Background: the elbow of an industrial arm has a window in its cast side, through which a fitter tightens the set screws of the gears inside. In service the window must be shut so that grease stays in.

Requirements, from the centre of the screw pattern, x along the arm and z across it:
- Six M3 threads, at x = -19, 0 and 19 and z = ±34.
- Window from x = -22.5 to 29 and z = ±26.5.
- Flat machined seat from x = -27 to 36 and z = ±42.5.
- An outer sheet cover passes 3.5 mm above the seat, and nothing may touch it.
- Splashed grease, no pressure; the joint takes liquid gasket.
- Removable with a hand key.
- 300 a year.

The cover 3.5 mm above the seat decides the section. A 3 mm plate leaves 0.5 mm, so the screw heads have to lie flush. An M3 countersink takes 1.7 mm of the thickness and leaves 1.3 mm of straight hole below it. A thinner sheet would hold the gasket less evenly along the two ends, which have no screws.

The plate is 60 × 78 mm, with its corners cut by 2 mm. It laps the window by 3.5 and 5 mm at the ends and by 12.5 mm along the screwed sides.

It is laser-cut from 5052-H32 aluminium, then drilled and countersunk in a jig. It needs no bends and no machined face, as the liquid gasket makes up for the sheet's flatness.

CAD program (build123d, mm):

```python
"""Gear lid. The centre of the screw pattern is at x = -2, y = 0; y here is the brief's z. The plate lies on the seat at z = 0, and z points out to the cover."""

from typing import NamedTuple
from build123d import *

PX = (1, 0, 0)
PY = (0, 1, 0)
NY = (0, -1, 0)
PZ = (0, 0, 1)
PITCH = {2.5: 0.45, 3: 0.5, 4: 0.7, 5: 0.8, 6: 1, 8: 1.25}
TAP_DRILL = {2.5: 2.05, 3: 2.5, 4: 3.3, 5: 4.2, 6: 5, 8: 6.8}
CLEARANCE = {2.5: 2.9, 3: 3.4, 4: 4.5, 5: 5.5, 6: 6.6, 8: 9, 12: 14}
COUNTERBORE = {3: 6, 4: 8, 5: 10, 6: 13, 8: 15}
DRILL_POINT = 0.182


def face(out, x=0, y=0, z=0):
    """A face that looks toward out."""
    return Plane((x, y, z), x_dir=PY if out[0] else PX, z_dir=out)


class Holes(NamedTuple):
    """Holes in a face. kind: "tap" (blind), "tap through", "clear", "counterbore" (sink deep), "countersink", "drill", "blind", "ream" or "dowel" (reamed to its floor)."""
    on: Plane
    spots: list
    kind: str
    size: float
    depth: float
    sink: float = 0
    point: float = DRILL_POINT

    def places(self, frame=Location(), down=0):
        return [frame * self.on.location * Pos(x, y, -self.sink - down) for x, y in self.spots]

    def threads(self):
        ends = [(self.on.from_local_coords((x, y, 0)), self.on.from_local_coords((x, y, -self.depth))) for x, y in self.spots]
        return [{"male": False, "d": self.size, "pitch": PITCH[self.size], "from": list(a), "to": list(b)} for a, b in ends]


def outline(points, on=Plane.XY):
    """A sketch through corners (u, v) or (u, v, radius)."""
    with BuildSketch() as sketch:
        Polygon(*[p[:2] for p in points], align=None)
        for u, v, radius in [p for p in points if len(p) == 3]:
            fillet(sketch.vertices().sort_by_distance((u, v, 0))[0], radius)
    return on * sketch.sketch


def prism(points, on, depth, mode=Mode.ADD, taper=0):
    extrude(outline(points, on), amount=depth, dir=on.z_dir, taper=taper, mode=mode)


def solid(points):
    """Closes a line of (r, z) along the axis."""
    return [(0, points[0][1])] * bool(points[0][0]) + points + [(0, points[-1][1])] * bool(points[-1][0])


def hole_section(h):
    r = h.size / 2
    if h.kind == "tap":
        core, end = TAP_DRILL[h.size], -h.depth - 2 * PITCH[h.size]
        return [(r, 2), (r, -h.depth), (core / 2, -h.depth), (core / 2, end), (0, end - DRILL_POINT * core)]
    if h.kind == "ream":
        return [(r, 2), (r, -h.depth), (pilot := round(h.size - 0.2, 1) / 2, -h.depth), (pilot, -h.depth - 1), (0, -h.depth - 1 - DRILL_POINT * 2 * pilot)]
    if h.kind in ("dowel", "blind"):
        return [(r, 2), (r, -h.depth), (0, -h.depth - h.point * h.size)]
    if h.kind in ("tap through", "drill"):
        return [(r, 2), (r, -h.depth)]
    r, head = CLEARANCE[h.size] / 2, 1.12 * h.size
    mouth = {"clear": [(r, 0)], "countersink": [(head, 0), (r, r - head)]}.get(h.kind) or [(COUNTERBORE[h.size] / 2, 0), (COUNTERBORE[h.size] / 2, -h.sink), (r, -h.sink)]
    return [(mouth[0][0], 0.5 if h.kind == "countersink" else 2)] + mouth[h.kind != "countersink":] + [(r, -h.depth)]


def drill(*patterns):
    for h in patterns:
        tool = revolve(outline(solid(hole_section(h)), Plane.XZ), Axis.Z, mode=Mode.PRIVATE)
        with Locations(*[h.on.location * Pos(x, y) for x, y in h.spots]):
            add(tool, mode=Mode.SUBTRACT)


LID_Y, LID_X, LID_H, LID_T = -61, (-28, 32), 78, 3  # the lid that closes the gear room's window
LID_TAPS = Holes(face(NY, y=LID_Y), [(x, z) for x in (-21, -2, 17) for z in (-34, 34)], "tap", 3, 6.5)
LID_HOLES = Holes(face(PZ, z=LID_T), LID_TAPS.spots, "countersink", 3, LID_T)
LID = [(x + i * dx, j * (LID_H / 2 - dz)) for x, i, j, way in ((LID_X[1], -1, 1, 1), (LID_X[1], -1, -1, -1), (LID_X[0], 1, -1, 1), (LID_X[0], 1, 1, -1)) for dx, dz in [(2, 0), (0, 2)][::way]]

with BuildPart() as lid:
    prism(LID, Plane.XY, LID_T)
    drill(LID_HOLES)

result = lid.part
```
